- Carries the hinge of a bonder's heavy lid. 25 a year.
- Datum: middle of the hinge axis; x along it, y to the rear.
- Deck: z −84, under a 0.5 mm shim, with 9 mm holes at x ±32, y ±9 for screws from below.
- Hinge pin: 12 mm, fixed in the block. The lid's arms, 16 mm thick, turn on it, inner faces at x ±46, with bush flanges of 0.95 mm.
- Stop pin: 8 mm, parallel, at y 1.3, z −20.4. It meets the arms at 75° open.
- Lid switch: on a face at y −18, M4 at x ±13, z −34. Hinge switch: on a face at x −45, M4 at y −11.3, z −36.8 and y −2.8, z −45.3.
- Shutters slide on the deck beyond x ±47.
- Loads: gas springs less lid weight, 2 × 609 − 242 = 976 N upward; at the stop, hand plus lid, (40 + 14) N × 425/20 = 1,150 N.
- Every kilogram counts. Wiped with isopropanol.

The gas springs push harder than the lid weighs, so this block is pulled off the deck rather than pressed on it. Four M8 threads, 22 mm deep in the foot, take 244 N each with the lid shut.

One solid block holds both pins and both switches in fixed relation. I mill it from 6061 plate on all six sides. At 90 × 36 × 99.5 mm it weighs about 0.8 kg, where steel would weigh 2.3 kg. The arms load both pins outside the block, so the holes bear mostly at their mouths. The stop pin is the worse, with 575 N at each end, 9 mm out. If only the outer 16 mm of its hole bears, the peak is 575 × (6 × 9 + 4 × 16) / (8 × 16²) = 33 MPa. 6061-T6 yields at 240 MPa or more, so aluminium is strong enough. Polishing and nickel plating give it a face that can be wiped.

The 90 mm width leaves 1 mm to each arm for the bush flange, and clears the shutters. The 36 mm depth leaves 12 mm of metal before and behind the hinge pin and 5 mm outside the M8 threads. Between the two pin holes there are 10 mm.

An M6 set screw from above locks the hinge pin, and one from behind the stop pin. The top edges have 9 mm chamfers.

The model, in build123d:

```python
"""Hinge block."""

from build123d import *

UP = (0, 0, 1)
LEFT = (-1, 0, 0)
FRONT = (0, -1, 0)
BACK = (0, 1, 0)
SIDES = (-1, 1)
MIDDLE = [(0, 0)]
ALONG_X = Rot(0, 90, 0)
CUT = Mode.SUBTRACT


def both_sides(points):
    return [(side * x, y) for side in SIDES for x, y in points]


def facing(point, way):
    return Location(Plane(origin=point, z_dir=way))


def within(frames, places):
    return [frame * place for frame in frames for place in places]


SHIM_T = 0.5  # under the block; chosen at assembly so that the lid lies flat
DECK_Z = 160
HINGE_Z = 244
HINGE_PIN_D = 12
LID_OPEN = 75
HINGE_BLOCK_W = 90
HINGE_BLOCK_L = 36
ARM_X = 54
HINGE_BLOCK_SCREWS = both_sides([(32, -9), (32, 9)])
HEEL_R, STOP_PIN_D = 20, 8
STOP_PIN_AT = (Rot(-LID_OPEN, 0, 0) * Pos(0, HEEL_R, -STOP_PIN_D / 2)).position
LID_SWITCH_Z = 222
LID_SWITCH_SCREWS = both_sides([(13, -12)])
HINGE_SWITCH_ANGLE = 225
HINGE_SWITCH_R = 26
HINGE_SWITCH_AT = Pos(-ARM_X, 0) * Rot(HINGE_SWITCH_ANGLE + 90, 0, 0) * Pos(0, 0, -HINGE_SWITCH_R)
HINGE_SWITCH_SCREWS = [facing((ARM_X - HINGE_BLOCK_W / 2, y, -8), LEFT) for y in (18, 30)]


def disc(d, z0, z1, at=MIDDLE, mode=Mode.ADD):
    with Locations(*at), Locations((0, 0, (z0 + z1) / 2)):
        Cylinder(d / 2, abs(z1 - z0), mode=mode)


def bore(d, z0, z1, at=MIDDLE):
    disc(d, z0, z1, at, CUT)


def prism(points, z0, z1, at=MIDDLE, r=0, mode=Mode.ADD):
    """An outline with corners of radius r, extruded from z0 to z1."""
    with BuildSketch(Plane.XY.offset(min(z0, z1))) as outline:
        Polygon(*points, align=None)
        if r:
            fillet(outline.vertices(), r)
    solid = extrude(outline.sketch, abs(z1 - z0), dir=UP, mode=Mode.PRIVATE)
    with Locations(*at):
        add(solid, mode=mode)


def block(xs, ys, z0, z1, at=MIDDLE, r=0, mode=Mode.ADD):
    """A box; xs and ys are each a pair of limits, or a width about the middle."""
    (x0, x1), (y0, y1) = (s if isinstance(s, tuple) else (-s / 2, s / 2) for s in (xs, ys))
    prism([(x0, y0), (x1, y0), (x1, y1), (x0, y1)], z0, z1, at, r, mode)


# The origin lies on the hinge's axis
foot, half = DECK_Z + SHIM_T - HINGE_Z, HINGE_BLOCK_W / 2
with BuildPart() as hinge:
    block(HINGE_BLOCK_W, HINGE_BLOCK_L, foot, 16)
    chamfer(hinge.edges().filter_by(Axis.X).group_by(Axis.Z)[-1], 9)
    bore(HINGE_PIN_D, -half, half, [ALONG_X])
    bore(STOP_PIN_D, -half, half, [Pos(STOP_PIN_AT) * ALONG_X])
    bore(6, 0, 16)
    bore(6, 0, HINGE_BLOCK_L / 2, [facing(STOP_PIN_AT, BACK)])
    bore(8, foot, foot + 22, HINGE_BLOCK_SCREWS)
    bore(4, -12, 0, within([HINGE_SWITCH_AT], HINGE_SWITCH_SCREWS))
    bore(4, -12, 0, [facing((x, -HINGE_BLOCK_L / 2, LID_SWITCH_Z + z - HINGE_Z), FRONT) for x, z in LID_SWITCH_SCREWS])

result = hinge.part
```
